A round output arm for a micro servo, packed loose in its kit. The model builder picks it when pushrods leave at right angles.

- Fits a spline of 21 teeth, 4.9 mm over the crests and 4.55 mm at the roots, which stands 3.3 mm above the servo's turret
- Held by a 2 mm screw with a 3.5 mm head, along the axis
- Takes 0.9 mm wire at 6.5 and 9 mm from the axis, in four directions 90 degrees apart
- Bears the stall, 0.16 N m, through any one hole
- Must not rub on the turret
- Pushed on by hand, without play
- 500,000 a year

A full disc gives each pushrod the same support in every direction. It is 22 mm across, which leaves 1.5 mm of material outside the outer holes. The eight holes are 1 mm wide for the 0.9 mm wire.

The worst pull is at the inner holes: 0.16 N m / 6.5 mm = 24.6 N. On 0.9 mm wire through a 1.5 mm plate that is 18 MPa, which PA6 bears. Nylon also gives a little as the splined socket, 0.03 mm tight, is pushed home.

The socket is 2.6 mm deep and the spline 3.3 mm long. The horn thus lands on the shaft's end with its hub 0.7 mm above the turret. The screw clamps a 1 mm floor, with its head in a 0.6 mm recess.

The horn is injection moulded, gated into the rim, with 1.2 degrees of draft on the hub.

The part in FreeCAD (millimetres):

```python
"""Disc horn."""

import FreeCAD as App
import Part
from FreeCAD import Vector
from math import cos, pi, radians, sin, tan

DRAFT = 0.6
LEAD_IN = 0.3
SPLINE_D, SPLINE_ROOT_D, SPLINE_TEETH = 4.9, 4.55, 21  # micro servo spline 21T x 4.9
HORN_T, HORN_HUB_D, HORN_HUB_H, SOCKET_H, SOCKET_GRIP = 1.5, 7, 4.2, 2.6, 0.03  # the socket is a push fit on the spline
HORN_RECESS_D, HORN_RECESS_H, HORN_BORE_D, ROD_HOLE_D = 4.2, 0.6, 2.2, 1
DISC_D = 22
DISC_HOLES = (6.5, 9)


def polar(r, angle, z=0):
    return Vector(r * cos(angle), r * sin(angle), z)


def spline_outline(z, play=0):
    """Fine serrations with round crests and roots."""
    step, crest, root = 2 * pi / SPLINE_TEETH, (SPLINE_D + play) / 2, (SPLINE_ROOT_D + play) / 2
    middle = (crest + root) / 2
    edges = []
    for k in range(2 * SPLINE_TEETH):
        at = k * step / 2
        arc = Part.Arc(
            polar(middle, at - step / 4, z),
            polar(root if k % 2 else crest, at, z),
            polar(middle, at + step / 4, z),
        )
        edges.append(arc.toShape())
    return Part.Face(Part.Wire(edges))


def lead_in(d, size):
    """The chamfer at the mouth of a bore that rises from z = 0."""
    return Part.makeCone(d / 2 + size, d / 2 - size, 2 * size)


def horn(plate):
    """A plate with a splined hub; z = 0 is the face with the screw's recess."""
    hub_top_r = HORN_HUB_D / 2 - HORN_HUB_H * tan(radians(2 * DRAFT))
    hub = Part.makeCone(HORN_HUB_D / 2, hub_top_r, HORN_HUB_H)
    part = plate.fuse(hub).removeSplitter()
    part = part.cut(spline_outline(HORN_HUB_H, -SOCKET_GRIP).extrude(Vector(0, 0, -SOCKET_H)))
    mouth = lead_in(SPLINE_ROOT_D, LEAD_IN)
    part = part.cut(mouth.rotated(Vector(0, 0, HORN_HUB_H / 2), Vector(1, 0, 0), 180))
    part = part.cut(Part.makeCylinder(HORN_RECESS_D / 2, HORN_RECESS_H))
    part = part.cut(Part.makeCylinder(HORN_BORE_D / 2, HORN_HUB_H))
    return part.removeSplitter()


def make_disc_horn():
    disc = Part.makeCylinder(DISC_D / 2, HORN_T)
    holes = []
    for r in DISC_HOLES:
        for k in range(4):
            holes.append(Part.makeCylinder(ROD_HOLE_D / 2, HORN_T, polar(r, k * pi / 2)))
    return horn(disc.cut(holes))


result = make_disc_horn()
Part.show(result)
```
